This housing carries the vertical 12 mm spindle of a hardness tester and enters the machine's head from below, through a 44 mm bore 22 mm long with a 68 mm pad and three M5 threads on a 56 mm circle. With heights from the pad's face, it holds a ball liner, 21.96 mm across and 52 mm long, with its top at +36; at +37 the idle spindle's 26 mm collar rests on it with 98 N, and a 42 mm cap with six M3 screws on a 33 mm circle closes it, pulling up with 1.6 kN if the table is overwound. An M5 screw at −20 keeps the spindle from turning, a dust plate 32 mm across and 1.2 mm thick with two M2.5 screws 25 mm apart closes the lower end, and the housing may reach no lower than −28.4; 1,000 a year.

The liner must stand square to the head, so spigot, flange face and liner seat are turned in one chucking, from C45 bar, then blackened.

The 43.96 mm spigot centres the guide. Above it the body drops to 42 mm, which passes the bore freely. The 22 mm seat is 0.04 mm wider than the liner, which leaves room for retaining compound, and the wall left beside it is 10 mm thick, with the M3 threads near its middle. Overwinding puts 1600 / 6 = 270 N on each, and they are 7 mm deep.

The flange is 70 mm across, so it covers the pad's edge, and 11 mm thick, which sinks the M5 heads completely. Those three screws carry only 33 N each when the machine is idle.

The 37 mm nose ends at −28. Its 12.5 mm bore clears the spindle, and a recess takes the dust plate flush.

The part in build123d (millimetres):

```python
"""Spindle guide. With liner, ball cage, spindle and cap it is a cartridge, which goes into the head from below."""

from math import cos, radians, sin
from build123d import *

PITCH = {2: 0.4, 2.5: 0.45, 3: 0.5, 4: 0.7, 5: 0.8, 6: 1, 8: 1.25, 10: 1.5}  # ISO 261, coarse
CLEAR = {2.5: 2.9, 3: 3.4, 4: 4.5, 5: 5.5, 6: 6.6, 8: 9, 10: 11}  # ISO 273, medium
COUNTERBORE = {5: 10, 6: 11, 10: 18}  # DIN 974
RUN = 0.04
BREAK = 0.5
HEAD_Z = 467
GUIDE_FACE_Z = HEAD_Z - 3
HEAD_PAD_Z = 486
GUIDE_D, GUIDE_T, GUIDE_NOSE_D, GUIDE_Z = 70, 11, 37, 436
GUIDE_SPIGOT_D, GUIDE_TOP_Z, GUIDE_CIRCLE, GUIDE_GRIP = 44, 508, 56, 5.5
DUST_SCREWS, DUST_SCREW = 25, (2.5, 5)  # two pan heads under the guide's nose
DUST_D = 32
DUST_T = 1.2
DOG_Z = 444
DOG_ANGLE = -50
SPINDLE_HOLE = 12.5
LINER_D = 22
LINER_DEPTH = 53
GUIDE_CAP_D, GUIDE_CAP_T, GUIDE_CAP_CIRCLE, GUIDE_CAP_SCREWS, GUIDE_TAP_L = 42, 7, 33, 6, 7
GUIDE_CAP_Z = GUIDE_TOP_Z - GUIDE_CAP_T
UP = (0, 0, 1)
DOWN = (0, 0, -1)
ON_BASE = (Align.CENTER, Align.CENTER, Align.MIN)


def polar(r, angle, z=0):
    return Vector(r * cos(radians(angle)), r * sin(radians(angle)), z)


def about(size, middle=0):
    return middle - size / 2, middle + size / 2


def aim(at, way):
    """A place whose z points the given way."""
    return Plane(at, z_dir=way).location


GUIDE_HOLES = [polar(GUIDE_CIRCLE / 2, a) for a in (90, 210, 330)]
DUST_HOLES = [Vector(x, 0) for x in about(DUST_SCREWS)]
GUIDE_CAP_HOLES = [polar(GUIDE_CAP_CIRCLE / 2, 30 + k * 360 / GUIDE_CAP_SCREWS) for k in range(GUIDE_CAP_SCREWS)]


def outline(corners, plane=Plane.XY):
    """A closed sketch through (u, v) or (u, v, corner radius)."""
    with BuildSketch(plane) as sketch:
        points = [tuple(c)[:2] for c in corners]
        area = sum(a[0] * b[1] - b[0] * a[1] for a, b in zip(points, points[1:] + points[:1]))
        Polygon(*(points if area > 0 else points[::-1]), align=None)
        for u, v, *radius in corners:
            if radius and radius[0]:
                fillet(sketch.vertices().sort_by_distance((u, v, 0))[0], radius[0])
    return sketch.sketch


def turn(corners, mode=Mode.ADD):
    """Revolves a half section of (radius, z) about z."""
    revolve(outline(corners, Plane.XZ), Axis.Z, mode=mode)


def turn_steps(*steps, z=0, bore=0, edge=BREAK):
    """A turned body of (diameter, length) steps from z upward, with its outer corners chamfered."""
    corners = [(bore / 2, z)]
    for k, (d, length) in enumerate(steps):
        below, above = steps[k - 1][0] if k else bore, steps[k + 1][0] if k + 1 < len(steps) else bore
        first, last = min(edge, (d - below) / 5), min(edge, (d - above) / 5)
        corners += [(d / 2 - first, z), (d / 2, z + first)] if first > 0 else [(d / 2, z)]
        z += length
        corners += [(d / 2, z - last), (d / 2 - last, z)] if last > 0 else [(d / 2, z)]
    turn([*corners, (bore / 2, z)])


def drill(d, at, way, depth):
    """At one place, or at a list of them."""
    with Locations(*(aim(p, way) for p in (at if isinstance(at, list) else [at]))):
        Cylinder(d / 2, depth, align=ON_BASE, mode=Mode.SUBTRACT)


def tap(d, at, way, depth, pitch=None):
    """A blind tapped hole; the core hole goes three pitches further."""
    pitch = pitch or PITCH[d]
    drill(d, at, way, depth)
    drill(round(d - pitch, 1), at, way, depth + 3 * pitch)


nose, top, seat = Vector(0, 0, GUIDE_Z - GUIDE_FACE_Z), GUIDE_CAP_Z - GUIDE_FACE_Z, LINER_D / 2
with BuildPart() as guide:
    turn_steps((GUIDE_NOSE_D, GUIDE_FACE_Z - GUIDE_T - GUIDE_Z), (GUIDE_D, GUIDE_T), (GUIDE_SPIGOT_D - RUN, HEAD_PAD_Z - GUIDE_FACE_Z),
               (GUIDE_CAP_D, GUIDE_CAP_Z - HEAD_PAD_Z), z=nose.Z, bore=SPINDLE_HOLE, edge=0.8)
    turn([(0, top - LINER_DEPTH), (seat, top - LINER_DEPTH), (seat, top - 1), (seat + BREAK, top), (0, top)], Mode.SUBTRACT)
    tap(3, [at + (0, 0, top) for at in GUIDE_CAP_HOLES], DOWN, GUIDE_TAP_L)
    for at in GUIDE_HOLES:
        drill(CLEAR[5], at, DOWN, GUIDE_T)
        drill(COUNTERBORE[5], at - (0, 0, GUIDE_GRIP), DOWN, GUIDE_T)
    drill(5, (0, 0, DOG_Z - GUIDE_FACE_Z), polar(1, DOG_ANGLE), GUIDE_NOSE_D)
    drill(DUST_D + BREAK, nose, UP, DUST_T)
    tap(DUST_SCREW[0], [nose + at + (0, 0, DUST_T) for at in DUST_HOLES], UP, DUST_SCREW[1])

result = guide.part
```
